- Closes the gap between the two rings of a slewing bearing on its open side. Keeps water out, yet lets spent grease escape when fresh is pumped in.
- Datum: outer side of the groove that holds it, z = 0, with z pointing into the bearing.
- Turning ring: 423 bore, with a groove 429 in diameter from z = 0 to 3. The seal turns with this ring.
- Fixed ring: flat face at z = 7, 416.9 outside. Sunk screw heads reach out to 380 diameter, so wipe outside that.
- Speed: a few turns a minute at most.
- Grease, rain and washing, -30 to +60 °C.
- No fasteners; fitted by hand from the open side.
- Yearly need: 1,500.

A seal that is pressed in by hand and wipes a flat face has to be rubber. NBR stands grease, and a ring of this shape comes from a simple compression mould.

The foot is 3.9 mm thick for a 3 mm groove. That squeeze of 0.9 mm holds it and makes it turn with the outer ring.

From the foot a lip slopes inward and toward the fixed ring, and meets the face at about 402 diameter, well outside the screw heads. Moulded, it reaches 0.9 mm past the face, so it is bent when fitted and keeps pressing as it wears.

The slope also sorts the two flows. Water from the open side pushes the lip onto the face. Grease from the bearing side lifts it and gets out.

The model, in build123d:

```python
"""Raceway seal. Its foot is tight in the turning ring's groove, its lip presses on the fixed ring's face."""

from build123d import *

RING_Z = 26
WHEEL_BORE = 423
WIPER_BORE = 402
WIPER_D, WIPER_Z, WIPER_T, SQUEEZE = 429, 19, 3, 0.9
WIPER_OUTSIDE = [(WIPER_BORE / 2, RING_Z - WIPER_Z - 1), (WHEEL_BORE / 2 - 3, -SQUEEZE / 2), (WIPER_D / 2 + 0.04, -SQUEEZE / 2)]
WIPER_INSIDE = [(WIPER_D / 2 + 0.04, WIPER_T + SQUEEZE / 2), (WHEEL_BORE / 2 - 4, WIPER_T + SQUEEZE / 2), (WIPER_BORE / 2 + 1, RING_Z - WIPER_Z + SQUEEZE)]


def turned(*section):
    """A section of (radius, z) corners, revolved about z."""
    with BuildPart() as part:
        with BuildSketch(Plane.XZ):
            Polygon(*section, align=None)
        revolve()
    return part.part


result = turned(*WIPER_OUTSIDE, *WIPER_INSIDE)
```
